- Round trim for the shoulders of an outdoor charging station. It turns nothing and switches nothing; it only has to look finished and stay on.
- Sits on a nearly flat shoulder, 3 mm thick, with a 4.3 mm hole on the trim's axis.
- One thread-forming screw 3.9 x 13 comes up through that hole from inside, so 10 mm of it enters the trim.
- From the axis, the shoulder's front edge is 28 mm away and its outer edge 29.3 mm. The outer edge is rounded by 9 mm.
- No fastener may show, and rain must not reach the screw hole from above.
- Sun, frost, and the odd knock from a passing mower or foot.
- Two per station, 40,000 a year.

This is a visible outdoor piece with hardly any load, so I mould it in ASA, which stands up to sunlight. It is a hollow cup, 52 across and 21 high, which stays inside both edges of the shoulder. On the outer side its rim reaches over the rounding, with a gap of about 2 mm.

A central post, 8.2 across, comes down level with the rim. The screw therefore pulls post and rim onto the shoulder together and doesn't bend the top. Its pilot hole is 3.1 where the thread grips and 18.5 deep, well beyond the 10 mm of screw. It ends under a closed 2.5 mm top, so no fastener shows and no rain gets in from above.

The side wall is about 3.2 thick at the rim. Thirty-two shallow flutes run down it from the top and stop 3 mm above the lower edge, which leaves a plain band there. They widen upward by 1 degree a side, so the cap leaves a simple two-part mould without side cores.

CAD program (CadQuery, mm):

```python
"""Tower cap."""

import math
import cadquery as cq

SKIN = 2.5
COVE, ROOT = 1.2, 0.6                   # inside radius between two walls, and at the root of a rib or boss
BOSS = 8.2
PILOT = 3.1
CAP_D = 52
CAP_H = 21
CAP_RIBS = 32


def tan(degrees):
    return math.tan(math.radians(degrees))


def cone(d, height, draft=0.7):
    """A boss or hole that has the diameter d at its tip and widens toward its root."""
    return d / 2 + height * tan(draft), d / 2, height


def pilot(d, depth):
    """The cored hole of a thread-forming screw, d across where the thread grips."""
    return cq.Solid.makeCone(*cone(d - 2 * (depth - 2 * d) * tan(0.6), depth, 0.6))


r = CAP_D / 2
boss_root = BOSS / 2 + 0.2
wall_root = r - 3.6

cap = (
    cq.Workplane("XZ")
    .polyline([
        (0, 0), (BOSS / 2, 0), (boss_root, CAP_H - SKIN), (wall_root, CAP_H - SKIN), (r - 3.2, 0),
        (r, 0), (r - 0.4, CAP_H - 1), (r - 1.4, CAP_H), (0, CAP_H),
    ])
    .close()
    .revolve(360, (0, 0, 0), (0, 1, 0))
)
cap = cap.edges("%CIRCLE").filter(lambda e: abs(e.radius() - boss_root) < 0.01).fillet(ROOT)
cap = cap.edges("%CIRCLE").filter(lambda e: abs(e.radius() - wall_root) < 0.01).fillet(COVE)
cap = cap.cut(cq.Workplane(obj=pilot(PILOT, CAP_H - SKIN)))

root_r, tip_r, height = cone(2, CAP_H - 3, 1)
groove = cq.Solid.makeCone(tip_r, root_r, height)
grooves = (
    cq.Workplane("XY", origin=(0, 0, 3))
    .polarArray(r + 0.3, 0, 360, CAP_RIBS)
    .eachpoint(lambda loc: groove.moved(loc))
)

result = cap.cut(grooves)
```
